On each arm of a spraying drone a motor controller is held against the side of a round tube. This part reaches round the tube from the far side and clamps the controller to it.

Datum is the tube's axis, with z toward the controller and x along the tube.

- Tube: 56 mm outside, carbon; it must not be drilled for this part.
- Controller: its lid is 138 × 118 mm, with its face at z = 31 mm. Four M4 screws at x = ±57.5, y = ±52 mm pass through this part and the lid into the case.
- Two rubber pads on the lid, 4 mm high, press on the tube at x = ±30 mm.
- The controller weighs about 0.6 kg; allow 2 g and steady rotor vibration.
- Spray and wash water must not collect in it.
- 80,000 a year.

With no holes for it allowed in the tube, the grip has to come from the four screws. I make a trough that cradles the tube at 28.1 mm radius and flares at 23° up to a flange against the lid. The pads have 3 mm of room and are 4 mm high, so tightening the screws squeezes them and seats the tube without play.

It is moulded in glass-filled nylon, which stands the wet. The flange is 128 × 115 mm and 4 mm thick where the screws clamp; the trough's wall is 2.9 mm. End walls, notched for the tube, stiffen the trough.

Eight slots, 13 × 11 mm, open the flaring walls. Water runs out through the lower ones and the part gets lighter. Slots and notches all face the flange side, so the mould's core forms them and no slides are needed.

The part in CadQuery (millimetres):

```python
"""Controller bracket."""

import math
import cadquery as cq

DRAFT = 1.5
CLEAR = {3: 3.4, 4: 4.5, 5: 5.5, 6: 6.6, 8: 9.0, 10: 11.0}


def sin(a):
    return math.sin(math.radians(a))


def cos(a):
    return math.cos(math.radians(a))


def corners(a, b):
    return [(a, b), (-a, b), (-a, -b), (a, -b)]


TUBE_D = 56
ESC_LID = 31
ESC_SCREWS = (57.5, 52)
BRACKET_L = 128
BRACKET_FLANGE = 4


def downward(z):
    """A workplane at height z that extrudes down."""
    return cq.Workplane(cq.Plane(origin=(0, 0, z), xDir=(1, 0, 0), normal=(0, 0, -1)))


def channel(r, a, top, length):
    """A round-bottomed channel along X whose sides lean out by the angle a."""
    flare = (r + top * sin(a)) / cos(a)
    return (
        cq.Workplane("YZ", origin=(-length / 2, 0, 0))
        .moveTo(flare, top)
        .lineTo(r * cos(a), -r * sin(a))
        .threePointArc((0, -r), (-r * cos(a), -r * sin(a)))
        .lineTo(-flare, top)
        .close()
        .extrude(length)
    )


def trough(wall=0):
    """The controller bracket's outside, or with a wall its inside."""
    ends = downward(ESC_LID + 4).rect(BRACKET_L - 2 * wall, 140).extrude(70, taper=DRAFT)
    return channel(TUBE_D / 2 + 3 - wall, 23, ESC_LID + wall, 160).intersect(ends)


def tube_notch():
    return channel(TUBE_D / 2, 2, 35, 180)


def bracket_slots():
    return downward(ESC_LID).rarray(21, 81, 4, 2).rect(13, 11).extrude(ESC_LID + 10, taper=1)


def make_controller_bracket():
    """A slotted trough that holds the controller on the tube."""
    flange = (
        downward(ESC_LID)
        .placeSketch(cq.Sketch().rect(BRACKET_L, 115).vertices().fillet(5))
        .extrude(BRACKET_FLANGE, taper=1)
    )
    screw_holes = (
        downward(ESC_LID)
        .pushPoints(corners(*ESC_SCREWS))
        .circle((CLEAR[4] + 0.1) / 2)
        .extrude(BRACKET_FLANGE, taper=0.6)
    )
    return (
        trough()
        .union(flange)
        .cut(trough(2.9))
        .cut(tube_notch())
        .cut(bracket_slots())
        .cut(screw_holes)
    )


result = make_controller_bracket()
```
